One small gear is wanted for two places in a walking toy, 200,000 a year.

- Place 1: on a motor's smooth 2 mm steel shaft. It drives a 40-tooth, module 0.5 wheel, 1.4 mm wide, at 12.5 mm centres. Up to 5,000 rpm; 1.5 mN m at stall.
- Place 2: on a 2 mm shaft, knurled to at most 2.1 mm. It drives a 56-tooth, module 0.5 gear, 1.9 mm wide, at 16.5 mm centres, with 14.2 mN m at stall.
- In place 2 the shaft also slides endwise, and the gear rolls on two fixed toothed arcs in turn, under the same torque. Between them is a gap of 2.8 mm, in which it must touch neither. With the shaft out, the gear's inner face stands 0.8 mm short of the outer arc, which is 2 mm wide.
- A washer 3.6 mm across presses on one end face there with up to 0.8 N.
- It is pushed on from one end and must not slip.

Both centre distances give the same answer: 10 teeth of module 0.5, so one mould serves both places.

The width is the real choice. It has to cover the 1.9 mm gear and still float in a 2.8 mm gap. At 2.5 mm it does both, with 0.3 mm of neutral. With the shaft out it covers 1.7 mm of the outer arc. The stall puts 14.2/2.5 = 5.7 N on the teeth there, or 5.7/(1.7 × 0.5 × 0.2) = 34 MPa, a little over half of what acetal stands.

The bore is 1.94 mm, so it grips even the smooth motor shaft with 0.06 mm of interference; the knurl adds grip where the torque is higher. About 0.9 mm of wall remains between the bore and the tooth roots. A 0.3 mm lead-in at one end starts the shaft straight. The flat ring round it carries the washer.

The part is injection moulded, with a pin gate on the end away from the lead-in.

The model, in build123d:

```python
"""Pinion."""

import math
from build123d import *

LEAD_IN = 0.3
MODULE, PRESSURE_ANGLE, BACKLASH = 0.5, 20, 0.12
PINION_TEETH = 10
PINION_WIDTH = 2.5
SMOOTH_PRESSED = 1.94


def polar(radius, degrees, about=(0, 0)):
    return about[0] + radius * math.cos(math.radians(degrees)), about[1] + radius * math.sin(math.radians(degrees))


def spot(axis, level, u, v):
    return Vector(*{"X": (level, u, v), "Y": (u, level, v), "Z": (u, v, level)}[axis])


def contour(corners, axis, level, inset=0.0):
    """A closed wire through the corners, with their radii, moved inward by inset."""
    points = [Vector(c[0], c[1]) for c in corners]
    sense = math.copysign(1, sum(a.cross(b).Z for a, b in zip(points, points[1:] + points[:1])))
    bends = []
    for k, point in enumerate(points):
        before, after = (point - points[k - 1]).normalized(), (points[(k + 1) % len(points)] - point).normalized()
        turn = math.atan2(before.cross(after).Z, before.dot(after))
        point += Vector(0, 0, sense).cross(before + after) * (inset / (1 + before.dot(after)))
        radius = max(corners[k][2] - inset * math.copysign(1, turn * sense), 0.2) if corners[k][2:] and corners[k][2] else 0
        reach, bulge = radius * math.tan(abs(turn) / 2), radius / math.cos(turn / 2) - radius
        bend = (point - before * reach, point + (after - before).normalized() * bulge, point + after * reach) if radius else (point,)
        bends.append([spot(axis, level, p.X, p.Y) for p in bend])
    edges = []
    for bend, following in zip(bends, bends[1:] + bends[:1]):
        if len(bend) == 3:
            edges.append(Edge.make_three_point_arc(*bend))
        if (following[0] - bend[-1]).length > 1e-6:
            edges.append(Edge.make_line(bend[-1], following[0]))
    return Wire(edges)


def turned(corners, axis, at=(0, 0)):
    """A half section (radius, level) revolved about an axis."""
    line = Axis(spot(axis, 0, *at), spot(axis, 1, 0, 0))
    plane = Plane(line.position, x_dir=spot(axis, 0, 1, 0), z_dir=spot(axis, 0, 1, 0).cross(line.direction))
    return Solid.revolve(Face(plane * contour(corners, "Z", 0)), 360, line)


def bore(diameter, mouth, end, at=(0, 0)):
    """A hole along X with a lead-in where its shaft enters."""
    step = math.copysign(LEAD_IN, end - mouth)
    return turned([(0, mouth), (diameter / 2 + LEAD_IN, mouth), (diameter / 2, mouth + step), (diameter / 2, end), (0, end)], "X", at)


def teeth(count, start, end, internal=False, shift=0):
    """An involute spur gear about X with a tooth at +Y; internal: the room inside a ring gear, with a gap at +Y."""
    pitch = MODULE * count / 2
    base = pitch * math.cos(math.radians(PRESSURE_ANGLE))
    root, tip = (pitch - 0.8 * MODULE, pitch + 1.25 * MODULE) if internal else (pitch - 1.25 * MODULE + shift, pitch + MODULE + shift / 3)
    thick = (math.pi * MODULE + (BACKLASH if internal else -BACKLASH)) / 2 + 2 * shift * math.tan(math.radians(PRESSURE_ANGLE))

    def involute(radius):
        angle = math.acos(min(base / radius, 1))
        return math.tan(angle) - angle

    def point(radius, tooth, side):
        half = math.degrees(thick / (2 * pitch) + involute(pitch) - involute(radius))
        return spot("X", start, *polar(radius, 360 * tooth / count + side * half))

    foot = base if base > root + 0.2 else root
    edges = []
    for k in range(count):
        for side in (-1, 1):
            edges.append(Edge.make_three_point_arc(*(point(r, k, side) for r in (foot, pitch, tip))))
            if foot > root:
                edges.append(Edge.make_line(point(root, k, side), point(foot, k, side)))
        edges += [Edge.make_line(point(tip, k, -1), point(tip, k, 1)), Edge.make_line(point(root, k, 1), point(root, k + 1, -1))]
    return Solid.extrude(Face(Wire(edges)), Vector(end - start, 0, 0))


def cut(*solids):
    add(list(solids), mode=Mode.SUBTRACT)


with BuildPart() as pinion:
    add(teeth(PINION_TEETH, 0, PINION_WIDTH))
    cut(bore(SMOOTH_PRESSED, 0, PINION_WIDTH))

result = pinion.part
```
